Two of these bolts clamp a cable conductor in the barrel of an aluminium lug. The fitter has a socket wrench but no torque wrench, so the bolt itself must set the force.

- Threaded hole: M16 × 1.5, through one wall of a barrel 32 mm outside and 21.5 mm inside.
- Force on the conductor: at least 10 kN.
- The tip comes to rest 2.9 to 8 mm from the barrel's axis, depending on the conductor, and lower if the strands spread.
- Afterwards nothing may stand above the barrel's crown, 16 mm from the axis, because a rubber sleeve closes over it. What remains must still be held by the thread.
- The tip must not cut the strands.
- Quantity: 60,000 a year.

The head has to twist off at a set torque, so the bolt is ductile brass with turned necks. It is cold headed and its thread rolled.

A single neck cannot suit every conductor: it would break above the crown on one and too deep on another. There are three, 8, 10.5 and 13.5 mm above the tip. A neck deep in the barrel is relieved by the thread above it, so the next one breaks.

They are 7.8, 8.1 and 8.5 mm across. At about 260 MPa in shear, π × 7.8³/12 × 260 gives 32 Nm, and the others about 36 and 42 Nm. The lowest torque presses with 32/(0.2 × 0.016) = 10 kN.

The bolt is drawn as it stays in the lug with its tip at 2.9 mm, where the middle neck breaks. The 10.5 mm stub then ends 13.4 mm from the axis, below the crown but with only about two turns of thread. A 3 mm chamfer keeps the thread's edge off the strands. The head is a 13 mm hexagon.

The part in build123d (millimetres):

```python
"""Lug bolt. What stays in the lug once the fitter has twisted the head off."""

from build123d import *

BARREL_D = 32
BOLT_D = 16
BOLT_POINT = 3
BOLT_THREAD_L, BOLT_HEAD_AF, BOLT_HEAD_H = 18, 13, 9
BREAK_W, BREAKS = 0.5, {8: 7.8, 10.5: 8.1, 13.5: 8.5}  # height over the tip, and neck: 32, 36 and 42 Nm; the last is for 70 and 185 mm2 whose strands spread
CONDUCTOR_D = 9.7
DENT = 2
BOLT_TIP = CONDUCTOR_D / 2 - DENT
STUB_L = max(height for height in BREAKS if BOLT_TIP + height < BARREL_D / 2)
STANDING = (Align.CENTER, Align.CENTER, Align.MIN)


def shear_bolt():
    """The bolt as it is delivered."""
    with BuildPart() as bolt:
        Cylinder(BOLT_D / 2, BOLT_THREAD_L, align=STANDING)
        chamfer(bolt.edges().sort_by(Axis.Z)[0], BOLT_POINT)
        with BuildSketch(Plane.XY.offset(BOLT_THREAD_L)):
            RegularPolygon(BOLT_HEAD_AF / 2, 6, major_radius=False)
        extrude(amount=BOLT_HEAD_H)
        with BuildSketch(Plane.XZ):
            for height, neck in BREAKS.items():
                with Locations((neck / 2, height)):
                    Rectangle(BOLT_D / 2, BREAK_W, align=Align.MIN)
        revolve(axis=Axis.Z, mode=Mode.SUBTRACT)
    return bolt.part


with BuildPart() as stub:
    add(shear_bolt())
    split(bisect_by=Plane.XY.offset(STUB_L), keep=Keep.BOTTOM)

result = stub.part
```
